Three equal gears in a small gripper make its two fingers move together: one on the servo, and one on each finger's link.
- The links turn on fixed 4 mm pins, 26 mm apart. The servo's axis lies 26 mm from the nearer pin.
- Each gear is joined to its link by a 3 mm pin 7.5 mm from its axis. The servo's output has a 4 mm stub for the gear's bore and a fixed 2.94 mm pin at the same 7.5 mm, and the gear is glued on there.
- The two links mirror each other, and their gears must mesh in that position. All three gears should be the same part.
- Axial room beside each link: 7 mm.
- Torque: 5 N m at most, held for minutes. The links swing through 78 degrees.
- No regular greasing.
- 360 a year.

Equal gears at 26 mm centres have a pitch diameter of 26 mm. I take module 1 with 26 teeth. At 5 N m the teeth carry 5 / 0.013 = 385 N. With a width of 6.8 mm, which leaves 0.2 mm of the axial room, that bends a tooth to about 385 / (6.8 x 1 x 0.34) = 166 MPa. C45 steel bears this bending, and wears less than aluminium when it runs nearly dry. But its flanks are too soft: 385 N presses them together with about 990 MPa, and untreated C45 begins to yield under the surface at about 600 MPa. The gears must therefore be made of 42CrMo4, quenched and tempered to at least 300 HB. That begins to yield at about 1250 MPa, and can still be hobbed.

The pin hole makes one part serve everywhere. It stands a quarter of a tooth pitch beside a tooth's middle, 3.5 degrees. Two gears on mirrored links are then half a pitch apart, so a tooth meets a gap.

The bore is 4.03 mm and runs on the link's pin. On the links the 3 mm pin is pressed in, and at 5 N m it carries 667 N, or 94 MPa in shear.

The blank is turned and reamed, then hobbed. Teeth run all the way round, since hobbing makes them so anyway. They are cut 0.1 mm thinner for backlash.

The part in CadQuery (millimetres):

```python
"""Finger gear. A tooth lies on +X; the drive pin stands a quarter of a pitch beside it, so that two of these mesh."""

import math
import cadquery as cq

DOWEL_D = 3
PIN_D = 4
GEAR_MODULE = 1
GEAR_TEETH = 26
GEAR_W = 6.8
GEAR_BACKLASH = 0.1
GEAR_PIN = 7.5


def polar(r, angle):
    return r * math.cos(math.radians(angle)), r * math.sin(math.radians(angle))


RUNNING_HOLE = PIN_D + 0.03

pitch_r, pressure = GEAR_MODULE * GEAR_TEETH / 2, math.radians(20)
base, tip, root = pitch_r * math.cos(pressure), pitch_r + GEAR_MODULE, pitch_r - 1.25 * GEAR_MODULE


def half_tooth(r):
    roll = math.acos(min(base / r, 1))
    return math.degrees((math.pi * GEAR_MODULE / 2 - GEAR_BACKLASH) / (2 * pitch_r) + math.tan(pressure) - pressure - math.tan(roll) + roll)


profile = cq.Workplane("XY").moveTo(*polar(root, -half_tooth(root)))
for k in range(GEAR_TEETH):
    a = 360 * k / GEAR_TEETH
    profile = (
        profile
        .threePointArc(polar(pitch_r, a - half_tooth(pitch_r)), polar(tip, a - half_tooth(tip)))
        .lineTo(*polar(tip, a + half_tooth(tip)))
        .threePointArc(polar(pitch_r, a + half_tooth(pitch_r)), polar(root, a + half_tooth(root)))
    )
    if k < GEAR_TEETH - 1:
        profile = profile.lineTo(*polar(root, a + 360 / GEAR_TEETH - half_tooth(root)))

gear = (
    profile.close()
    .extrude(GEAR_W)
    .faces(">Z")
    .workplane(origin=(0, 0, GEAR_W))
    .hole(RUNNING_HOLE)
    .pushPoints([polar(GEAR_PIN, 90 / GEAR_TEETH)])
    .hole(DOWEL_D - 0.03)
)

result = gear
```
